Sockets, breaker and controls of a battery's control unit sit on this part, in a recess in the hood's end that must meet IP55 and stand plugs pushed in by hand; 10,000 a year. From the middle of its outer face (x to the rear, y up), the hood's 276 × 84 mm opening with 15 mm corners has its inner side 28.8 mm further out, with M4 screws at (±152, ±30) and a 2.8 mm seal behind it, and M4 supports stand behind the part at y −31, x −22, 62.5 and 120. It takes M20 sockets at (30, −22), (95, −22) and y 14, x 26, 68 and 110, an M12 vent at (62.5, −15), a 19 mm button at (−4, 20), an M6 earth stud at (−2, −14), the breaker's 45 × 54 mm nose at (−78, 0), a 16 mm latch receptacle at (−35, 0) and M3 hinge screws at (−120, ±8). Latch and hinge hold a flap over the breaker, whose gasket, 66 × 72 mm outside and 7 mm wide, lies on this part round the nose.

Rain can stand in a recess, so I want no seams in it. A folded box would have four corners to weld tight; a pan drawn from 1.2 mm DC01 has none. It is powder coated once the earth stud has been welded in.

The pan is 276 × 84 mm inside with 15 mm corners, like the hood's opening, and 26 mm deep. This puts its flange 2.8 mm behind the hood's wall, the room that the seal needs.

The flange measures 322 × 106 mm. Along the long sides it is 11 mm wide, and after the 4 mm bend radius 7 mm stays flat for the seal. At the ends it is 23 mm wide, because the hood's screws lie there. Their 7.1 mm holes take pressed-in standoffs 4 mm long, which pass the sheet and set the seal's gap.

The holes for sockets and vent are 0.3 mm over their threads. The breaker's window, 46 × 55 mm, leaves 0.5 mm all round. It lies within the flap's gasket, which is 52 × 58 mm inside and keeps the rain from that gap.

CAD program (build123d, mm):

```python
"""Port panel."""

from math import radians, tan
from build123d import *

WIDTH = 540
WALL_T = 1.2
CLEAR = {2.5: 2.9, 3: 3.4, 3.5: 4, 4: 4.5, 5: 5.5, 6: 6.6, 8: 9, 10: 11}  # clearance holes
STANDOFF_D = {2.5: 4.2, 3: 4.2, 4: 7.1}  # clinch standoffs, by thread
SIDES = (-1, 1)
SKIRT_R = 2
DRAW_R, PUNCH_R, DIE_R = 15, 3, 4  # drawn pans: corner in plan, bottom and flange radius
FLOOR_BEAD_L = 300
FLOOR_BEAD_W = 34
FLOOR_BEAD_H = 8
FLOOR_BEAD_SLOPE, FLOOR_BEAD_R = 35, 5
GLAND_PLAY = 0.3
BUTTON_D = 19
PORT_X = 240
PORT_L = 276
PORT_H = 84
PORT_STANDOFF = 4
PORT_DEPTH = WIDTH / 2 - PORT_STANDOFF - PORT_X
PORT_FLANGE_L, PORT_FLANGE_H = 322, 106
PORT_SCREWS = [(i * 152, j * 30) for i in SIDES for j in SIDES]
PANEL_SCREWS = [(y, -31) for y in (-22, 62.5, 120)]
POWER_PORTS, DATA_PORTS = [(y, -22) for y in (30, 95)], [(26 + 42 * i, 14) for i in range(3)]  # a fingertip has room round each data cap
START_AT, SITE_EARTH_AT, VENT_AT = (-4, 20), (-2, -14), (62.5, -15)
BREAKER_Y = -78
BREAKER_W = 54
BREAKER_NOSE = 45
HINGE_Y = -42
LATCH_Y = 43
HINGE_SCREW = 8
KEEPER_D = 16
DOWN = (Align.CENTER, Align.CENTER, Align.MAX)


def roots(part, *levels):
    """The inside corners of a moulding that lie at these heights."""
    return [edge for z in levels for edge in part.edges().filter_by(Plane.XY).filter_by_position(Axis.Z, z - 0.01, z + 0.01) if edge.is_interior]


def drawn(flange, length, width, depth, t, beads=(), skirt=0):
    """A pan, open downward, with its flange (length, width, corner) on z = 0; length, width and depth are inside.
    A bead is sunk into it at each x of beads, and the flange's edge is turned down by skirt."""
    def form(skin):
        top, wider = depth + skin, 2 * (t - skin) * tan(radians(FLOOR_BEAD_SLOPE / 2))
        with BuildPart() as tool:
            if skirt:
                with BuildSketch(Plane.XY.offset(skin)):
                    RectangleRounded(flange[0] - 2 * (t - skin), flange[1] - 2 * (t - skin), flange[2] - t + skin)
                extrude(amount=-skirt - skin)
                fillet(tool.edges().group_by(Axis.Z)[-1], SKIRT_R + skin)
            else:
                with Locations((0, 0, skin)):
                    Box(flange[0] + 20, flange[1] + 20, 5 + skin, align=DOWN)
            with BuildSketch():
                RectangleRounded(length + 2 * skin, width + 2 * skin, DRAW_R + skin)
            extrude(amount=top)
            fillet(tool.edges().group_by(Axis.Z)[-1], PUNCH_R + skin)
            fillet(tool.faces().filter_by(Plane.XY).sort_by(Axis.Z)[1].inner_wires()[0].edges(), DIE_R - skin)
            if beads:
                with BuildSketch(Plane.XY.offset(top)):
                    with Locations(*[(x, 0) for x in beads]):
                        SlotOverall(FLOOR_BEAD_L + wider, FLOOR_BEAD_W + wider, rotation=90)
                extrude(amount=-FLOOR_BEAD_H, taper=90 - FLOOR_BEAD_SLOPE, mode=Mode.SUBTRACT)
                fillet(roots(tool.part, top - FLOOR_BEAD_H), FLOOR_BEAD_R + t - skin)
                fillet([edge for wire in tool.faces().sort_by(Axis.Z)[-1].inner_wires() for edge in wire.edges()], FLOOR_BEAD_R + skin)
        return tool.part

    with BuildPart() as pan:
        with BuildSketch(Plane.XY.offset(-skirt)):
            RectangleRounded(*flange)
        extrude(amount=skirt + depth + 2 * t)
        add(form(t), mode=Mode.INTERSECT)
        add(form(0), mode=Mode.SUBTRACT)
    return pan.part


def facing(origin, normal):
    """A place whose z points along normal."""
    return Plane(origin, x_dir=(0, 1, 0) if normal[0] else (1, 0, 0), z_dir=normal).location


holes = [(POWER_PORTS + DATA_PORTS, 20 + GLAND_PLAY), ([VENT_AT], 12 + GLAND_PLAY),  # gland holes M20 and M12
         ([START_AT], BUTTON_D + 0.2), ([SITE_EARTH_AT], CLEAR[6]), (PANEL_SCREWS, CLEAR[4]), (PORT_SCREWS, STANDOFF_D[4]),
         ([(BREAKER_Y + LATCH_Y, 0)], KEEPER_D),
         ([(BREAKER_Y + HINGE_Y, s * HINGE_SCREW) for s in SIDES], CLEAR[3])]
with BuildPart() as panel:
    with Locations(facing((0, 0, PORT_DEPTH), (0, 0, -1))):
        add(drawn((PORT_FLANGE_L, PORT_FLANGE_H, 5), PORT_L, PORT_H, PORT_DEPTH, WALL_T))
    with BuildSketch():
        with Locations((BREAKER_Y, 0)):
            Rectangle(BREAKER_NOSE + 1, BREAKER_W + 1)
        for places, d in holes:
            with Locations(*places):
                Circle(d / 2)
    extrude(amount=2 * PORT_DEPTH, both=True, mode=Mode.SUBTRACT)

result = panel.part
```
